- Carries torque from a small gearbox into a robot vacuum's sweeping roller, which the owner pulls off by hand to clear hair.
- Torque: 0.038 N m running, 0.09 N m peak, at 1,300 rpm.
- Datum: the frame's end face, z outward along the shaft.
- Sintered bush, 5 mm bore, from z −3 to 2. A 1 mm felt washer lies on its roller side.
- Moulded gear from z 2.2 to 9.9, fixed to the shaft; its bore will follow the shaft.
- Moulded gearbox cover from z 10.5 to 12.3; the shaft's end runs in it, in a bore that also follows the shaft.
- Roller: its moulded end face is at z −4.5, and a recess for the drive may go down to z −8.
- The shaft is put in from the roller's side, and the gear goes on afterwards.
- Damp dust at the roller's end.
- Yearly need: 500,000.

Half a million short steel pins with a driving head are a job for cold heading: two blows form the shaft without cutting. It is C10C steel, zinc plated against damp.

The head is a hexagon, 8 mm across flats and 4 mm long, from z −8 to −4. The roller slips onto it and off again without tools, and the head's shoulder holds the felt against the bush.

The journal is 5 mm to suit the bush and ends at z 2.2. A short cone then steps down to 4.2 mm. The gear's seat there is knurled, and it stays under 5 mm so that it passes through the bush without scoring it. At peak torque the 4.2 mm section sees 16 × 90 / (π × 4.2³) = 6 MPa, so strength isn't the limit.

The last 2.8 mm has no knurl, because it turns in the cover. The shaft is 16.3 mm long under the head and ends flush with the cover's outer face. Its tip is chamfered.

The model, in CadQuery:

```python
"""Roller shaft. Here z = 0 is the head's shoulder, 4 mm inside the frame's end face, and +z points into the roller, against the datum's z. SHAFT_SEAT and ROLLER_GEAR_Z are heights in the datum's z."""

import math
import cadquery as cq

WALL = 2
SHAFT_D = 5
HEX_AF = 8
KNURL_D, SHAFT_CONE = 4.2, 0.7  # a knurled seat is stepped down, so that it passes the bush freely


def cos(degrees):
    return math.cos(math.radians(degrees))


def hexagon(across, z0, z1):
    return cq.Workplane("XY", origin=(0, 0, z0)).polygon(6, across / cos(30)).extrude(z1 - z0)


def shank(length, journal):
    """From the tip of a shaft up to its head: the seat to be knurled, a cone, and the journal."""
    return [(0, -length), (KNURL_D / 2 - 0.5, -length), (KNURL_D / 2, 0.5 - length), (KNURL_D / 2, -journal - SHAFT_CONE), (SHAFT_D / 2, -journal), (SHAFT_D / 2, 0)]


SHAFT_SEAT = -4
SHAFT_HEAD = 4
SHAFT_L = 16.3
ROLLER_GEAR_Z = WALL + 0.2
length = SHAFT_L
journal = ROLLER_GEAR_Z - SHAFT_SEAT
head = SHAFT_HEAD

result = (
    cq.Workplane("XZ")
    .polyline([*shank(length, journal), (0, 0)])
    .close()
    .revolve(360, (0, 0), (0, 1))
    .union(hexagon(HEX_AF, 0, head))
)
```
